- The lowest plate of a ducted drone: it carries the video unit, and the craft lands on it.
- Datum: craft centre, x forward.
- It hangs under four plastic bosses, about 5.5 mm across, at (0, ±34.3), (45.4, 0) and (−37.2, 0). Screws of 2.5 mm come up from below.
- On top stands the video unit: 33.5 mm square, 16 g, centred, with M2 holes on a 20 or a 25.5 mm square. M2 x 5 screws must enter it by 3 mm.
- Soft legs press down beside the unit's corners, out to 18.8 mm in x and y.
- The unit gives off up to 10 W, much of it through its underside.
- Four ducts of 82 mm bore blow down past it, centred at (±50, ±50). Keep out of their air.
- Indoor and outdoor use, with hard landings.
- Quantity: 2,000 a year.

The plate needs flatness and many holes but carries only 16 g in flight, and on flat ground the craft lands on the screw heads under the bosses. So 2 mm phenolic laminate does, routed and drilled in one set-up. At 2 mm, an M2 x 5 screw enters the unit by the 3 mm asked.

The outline is a cross with an arm to each boss. Its cut corners stay 3 mm outside the ducts' bores, so the plate doesn't stand in the jets.

For cooling, two windows of 42 x 13 mm cross at the centre. They bare much of the unit's underside and reach 21 mm out, 4 mm past its faces, so air can also flow up along them. Their width is limited by the 20 mm hole square: 2.4 mm of sheet is left between a hole and the window. Both M2 squares are drilled, with 1.7 mm between neighbouring holes.

The holes at the bosses are 2.7 mm, which gives the four bosses some play in position.

The part in CadQuery (millimetres):

```python
"""Belly plate."""

import cadquery as cq

SIDE_POST = (0, 34.3)
CENTRE_POST, BELLY_BOSS = (45.4, 0), (-37.2, 0)    # the bosses that carry the plate's front and rear ends
PLATE_T = 2
SCREW_HOLE = 2.7
M2_HOLE = 2.2
BELLY_NOSE = [(49.6, 4.5, 4), (39, 5.5, 10)]
BELLY = [(26, 7.6, 5), (22.5, 15, 6), (16.5, 21.3, 3), (11.4, 21.3, 2), (6, 29, 8), (3.4, 38.3, 3.2)]
BELLY_TAIL = [(-41.4, 4, 3.6)]
VIDEO_SQUARES = (20, 25.5)                                              # M2 video-unit patterns
BELLY_HOLE_X, BELLY_HOLE = 33.2, 4.4
BELLY_VENT = (42, 13, 3)                                                # two crossed windows bare the video unit's underside, and reach past it so that air flows along its faces


def both_sides(point):
    return [point, (point[0], -point[1])]


def mirrored(half):
    """The whole outline from its left half."""
    return half + [(x, -y, r) for x, y, r in reversed(half) if y]


def fore_and_aft(corners):
    return [(-x, y, r) for x, y, r in reversed(corners)]


def rounded(corners):
    """A sketch of straight edges with a radius at each corner."""
    points = [(x, y) for x, y, _ in corners]
    sketch = cq.Sketch().polygon(points + points[:1])
    for x, y, r in corners:
        if r:
            sketch = sketch.reset().vertices(cq.selectors.NearestToPointSelector((x, y, 0))).fillet(r)
    return sketch.reset()


LONG_BOSSES = both_sides(SIDE_POST) + [CENTRE_POST]

plate = (
    cq.Workplane("XY")
    .placeSketch(rounded(mirrored(BELLY_NOSE + BELLY + fore_and_aft(BELLY) + BELLY_TAIL)))
    .extrude(PLATE_T)
    .faces(">Z").workplane(origin=(0, 0, 0))
    .pushPoints(LONG_BOSSES + [BELLY_BOSS]).hole(SCREW_HOLE)
)
for side in VIDEO_SQUARES:
    plate = plate.rarray(side, side, 2, 2).hole(M2_HOLE)
plate = plate.pushPoints([(BELLY_HOLE_X, 0)]).hole(BELLY_HOLE)

length, width, radius = BELLY_VENT
vent = cq.Sketch().rect(length, width).rect(width, length).clean().vertices().fillet(radius).reset()
plate = plate.cut(cq.Workplane("XY").placeSketch(vent).extrude(PLATE_T))

result = plate
```
